300 of these a year carry the free-side bearing of a welding robot's bending wrist, in one cheek of an aluminium fork. Datum: the floor of the recess in the cheek's outer face, on which the cap sits, outward positive. The recess is 6 mm deep and Ø88 round the bore.

- Cheek: 11 mm thick under the recess, with a Ø62 bore and four M3 threads on Ø71.
- Bearing: 30 × 42 × 7 mm, its inner ring fixed on the wrist's journal from −3 to +4. The outer ring is a push fit and needs 0.5 mm of free movement outward, since the opposite bearing locates the wrist.
- A Ø28 neck that turns with the wrist passes out through the middle. It widens to Ø44 at +6.7, and to Ø79 at +10.2.
- A printed hood with an Ø80.3 bore is to be centred here.
- Radial load: about 200 N in hard braking.
- Temperature: cold start to warm running.

Of the two fits here, the sliding one on the bearing matters more. In an aluminium seat it would loosen as the wrist warms. C45 expands like the bearing's own steel, so the push fit stays as made. At 200 N the seat sees 200 / (42 × 7) = 0.7 MPa, so strength isn't the question.

A Ø62 spigot, 3.5 mm long, centres the cap in the cheek. The Ø42 bore runs from −3.5 to +4.5 mm, which leaves the outer ring its 0.5 mm. A lip with a Ø38.5 opening keeps the ring in and lets the neck pass.

The flange is 6 mm thick, under the 6.7 mm allowed, and M3 heads on it end at 9 mm, below the large turning disc. Its Ø80 rim centres the hood. All diameters are turned; four 3.4 mm holes follow, and the cap is blackened.

The model, in OpenSCAD:

```openscad
// Bearing cap.

$fn = 192;

LEAD = 0.5;  // lead-in chamfer
FIT = 0.03;  // a spigot's clearance in its bore
FLOAT = 0.5;  // axial room for this bearing, so that it never fights the opposite one
CLEAR_M3 = 3.4;
SMALL_BEARING = [30, 42, 7];
WAVE_BODY = 62;
J5_UNIT_D = 80;
J5_UNIT_FLANGE = 6;
J5_UNIT_PCD = 71;
RECESS_Y = 52;
J5_BEARING_Y = 49;

eps = 0.01;

bottom = J5_BEARING_Y - RECESS_Y - 0.5;
seat = J5_BEARING_Y + SMALL_BEARING[2] + FLOAT - RECESS_Y;
spigot_r = (WAVE_BODY - FIT) / 2;
flange_r = J5_UNIT_D / 2;
bearing_r = SMALL_BEARING[1] / 2;
lip_r = (SMALL_BEARING[1] - 3.5) / 2;

// Points evenly spaced on a circle, half a step off its first axis.
module ring(d, count) {
    for (k = [0 : count - 1])
        rotate([0, 0, (k + 0.5) * 360 / count])
            translate([d / 2, 0, 0])
                children();
}

// A turned piece's outer and inner contour.
outside = [
    [spigot_r - LEAD, bottom],
    [spigot_r, bottom + LEAD],
    [spigot_r, 0],
    [flange_r - LEAD, 0],
    [flange_r, LEAD],
    [flange_r, J5_UNIT_FLANGE - LEAD],
    [flange_r - LEAD, J5_UNIT_FLANGE]
];
inside = [
    [lip_r + LEAD, J5_UNIT_FLANGE],
    [lip_r, J5_UNIT_FLANGE - LEAD],
    [lip_r, seat + LEAD],
    [lip_r + LEAD, seat],
    [bearing_r, seat],
    [bearing_r, bottom + LEAD],
    [bearing_r + LEAD, bottom]
];

module bearing_cap() {
    difference() {
        rotate_extrude()
            polygon(concat(outside, inside));
        ring(J5_UNIT_PCD, 4)
            translate([0, 0, -eps])
                cylinder(d = CLEAR_M3, h = J5_UNIT_FLANGE + 2 * eps);
    }
}

bearing_cap();
```
